A streamlined housing joins a lift motor and its controller to the front arm of a survey drone.

Datum: the rotor axis, at the top of the motor's plate; y toward the wing, z up, mm.

- Motor: 54 across, turning, top at z 30.
- Plate: 53 × 3, below the datum, with four M3 threads at x and y ±15.5. Steel sleeves 4.5 × 5 lie under it, so that screws clamp metal on metal.
- Controller: 20 × 34, hangs from z −6 to −17.5, fins down; it needs the rotor's wash.
- Arm: tube 18 across along y, at z 0; it ends at y 33, with a notch 3 wide and 4 long on top.
- Wires pass from tube to controller.
- Loads: 38 N up, 0.9 N·m about the axis.
- Rain may enter but must not stay; the pod sits tilted 6° about the arm.
- −10 to 60 °C; 240 a year.

A teardrop with a motor well, screw posts and a tube socket inside would need a costly mould, so at 240 a year it is powder-printed in PA12 and painted.

The body is 61 mm wide, 31 mm high and 101 mm long, and covers the motor up to z 14 ahead and behind, but only up to z 9 at its flanks. The well is 56.5 mm across and leaves 1.25 mm round the turning bell. Ahead of the motor and behind it the shell is 1.4 mm thick above and below, and thins to about 1 mm at the slanting flanks of the nose.

Four posts carry the plate. Their steel sleeves take the screws' clamping, which nylon would slowly yield to.

The arm is bonded over 23 mm, about 1,300 mm² of tube. Thrust bends that joint with only 38 N × 45 mm = 1.7 N·m. A key 2.9 mm wide enters the tube's notch and sets the rotor's angle while the glue cures.

A 20.8 × 34.8 mm window in the floor lets the fins stand 2 mm out and the wash escape. Two 4 mm holes drain the floor. The ledge under the plate's rim leaves a gutter 1.75 mm wide round the plate, and a gap 10 mm long at each flank, at x ±27, lets its water run down the shell to the floor. Without the gaps the gutter would open only toward the arm, and with the 6° tilt water would stand about 2 mm deep at the lower flank.

The model, in FreeCAD:

```python
"""Front pod."""

import math
import FreeCAD as App
import Part
from FreeCAD import Vector

BOND = 0.1
BOOM_D = 18
POD_KEY = (3, 4)
POD = [(-20, 26, 15, 2.6), (0, 30.5, 15.5, 2.9), (19, 26.5, 15, 2.7), (35, 16.5, 12.8, 2.3), (46, 11.6, 11, 2), (56, 10.2, 10.2, 2)]  # y, half width, half height, fullness
POD_NOSE = [(-45, 1.5, 2.5, 2), (-43.5, 6, 6.5, 2), (-39, 11.5, 10.5, 2.2), (-31, 19, 13.5, 2.4)]
POD_SOCKET_Y, POD_SCREW, WELL_D = 33, 15.5, 56.5
SLEEVE = (4.5, 5)  # through the nylon round each screw of the motor's plate, so that it clamps metal on metal
PLATE_T = 3
PLATE_D = 53
PLATE_SEAT = -PLATE_T - SLEEVE[1]
LIFT_ESC = (20, 34, 11.5)


def between(a, b, t):
    return a + (b - a) * t


AFT = Vector(0, 1, 0)


def block(x, y, z):
    """A box between the limits x, y and z; one number means that far to each side."""
    x, y, z = (v if isinstance(v, tuple) else (-v, v) for v in (x, y, z))
    return Part.makeBox(x[1] - x[0], y[1] - y[0], z[1] - z[0], Vector(x[0], y[0], z[0]))


def rod(d, z0, z1, place=Vector(0, 0, 0), axis=Vector(0, 0, 1)):
    """A cylinder on an axis through a place, from z0 to z1 along it."""
    return Part.makeCylinder(d / 2, z1 - z0, place + axis * z0, axis)


def rounded(x, y, radius, z0, z1):
    """A prism with round corners, along z."""
    prism = block(x, y, (z0, z1))
    return prism.makeFillet(radius, [e for e in prism.Edges if e.BoundBox.ZLength > 1])


def cut(shape, *solids):
    for solid in solids:
        shape = shape.cut(solid)
    return shape


def quarter(wide, high, fullness):
    """Seven points at even steps along a quarter of a full ellipse, from its flank to its pole."""
    angles = [math.pi / 2 * (k / 200) for k in range(200)]
    fine = [(wide * math.cos(t) ** (2 / fullness), high * math.sin(t) ** (2 / fullness)) for t in angles] + [(0, high)]
    run = [0]
    for a, b in zip(fine, fine[1:]):
        run.append(run[-1] + math.dist(a, b))
    points = [fine[0]]
    for k in range(1, 6):
        s = run[-1] * k / 6
        i = max(j for j, length in enumerate(run) if length <= s)
        t = (s - run[i]) / (run[i + 1] - run[i])
        points.append(tuple(between(a, b, t) for a, b in zip(fine[i], fine[i + 1])))
    return points + [fine[-1]]


def spline(points, start, end):
    """A cubic curve that passes the points at the parameters 0, 1, 2..., with the given derivatives at its ends."""
    last = len(points) - 1
    poles = [points[0] + start * (1 / 3), *points[1:-1], points[-1] - end * (1 / 3)]
    for _ in range(50):  # solves for the inner poles by relaxation
        for i in range(1, last):
            a = 1 / 4 if i == 1 else 1 / 6
            c = 1 / 4 if i == last - 1 else 1 / 6
            poles[i] = (points[i] - poles[i - 1] * a - poles[i + 1] * c) * (1 / (1 - a - c))
    curve = Part.BSplineCurve()
    curve.buildFromPolesMultsKnots(
        [points[0], *poles, points[-1]],
        [4] + [1] * (last - 1) + [4],
        [float(k) for k in range(last + 1)],
        False,
        3,
    )
    return curve.toShape()


def section(y, wide, high, fullness):
    """The outline across y, as a left and a right curve."""
    upper = quarter(wide, high, fullness)
    half = [(x, -z) for x, z in upper[:0:-1]] + upper
    end = math.dist(half[0], half[1])
    return Part.Wire([
        spline([Vector(side * x, y, z) for x, z in half], Vector(side * end, 0, 0), Vector(-side * end, 0, 0))
        for side in (1, -1)
    ])


def body(some, inset):
    sections = [section(y, wide - inset, high - inset, full) for y, wide, high, full in some]
    return Part.makeLoft(sections, True, False, False, 8)


rows = POD_NOSE + POD
origin = Vector(0, 0, 0)
posts = [Vector(x, y, 0) for x in (-POD_SCREW, POD_SCREW) for y in (-POD_SCREW, POD_SCREW)]

shell = body(rows, 0)
shell = shell.cut(rounded(*((-size / 2 - 0.4, size / 2 + 0.4) for size in LIFT_ESC[:2]), 2.4, -30, PLATE_SEAT))  # window for the controller's fins and the cooling air
shell = shell.cut(body(rows[2:], 1.4).common(block(50, (-80, POD_SOCKET_Y + 8), 50)))

# wall round the motor, posts for its plate and socket for the arm
wall = rod(WELL_D + 2.4, -PLATE_T - 1, 30)
wall = wall.cut(rod(PLATE_D - 2, -PLATE_T - 2, 0))
wall = wall.cut(block(50, 5, (-PLATE_T - 2, 0)))  # a gap in the ledge at each flank drains the gutter round the plate
wall = wall.multiFuse([rod(9.6, -30, 0, place) for place in posts] + [rod(BOOM_D + 2.6, POD_SOCKET_Y - 2, POD_SOCKET_Y + 10, origin, AFT)])
wall = wall.common(body(rows[1:-1], 0.6))
shell = shell.fuse(wall)

shell = cut(shell, rod(WELL_D, -PLATE_T, 30), rod(BOOM_D + 0.2, POD_SOCKET_Y, 80, origin, AFT), rod(BOOM_D - 4, 20, 80, origin, AFT))
shell = shell.fuse(block(POD_KEY[0] / 2 - 0.05, (POD_SOCKET_Y - 1, POD_SOCKET_Y + POD_KEY[1] - 0.5), (BOOM_D / 2 - 1.5, BOOM_D / 2 + 0.5)))  # the key
shell = cut(shell, *(rod(d, -30, z, place) for place in posts for d, z in ((SLEEVE[0] + BOND, 0), (7.4, PLATE_SEAT))), *(rod(4, -30, -12, Vector(0, y, 0)) for y in (-27, 27)))  # the last two drain

result = shell
Part.show(result)
```
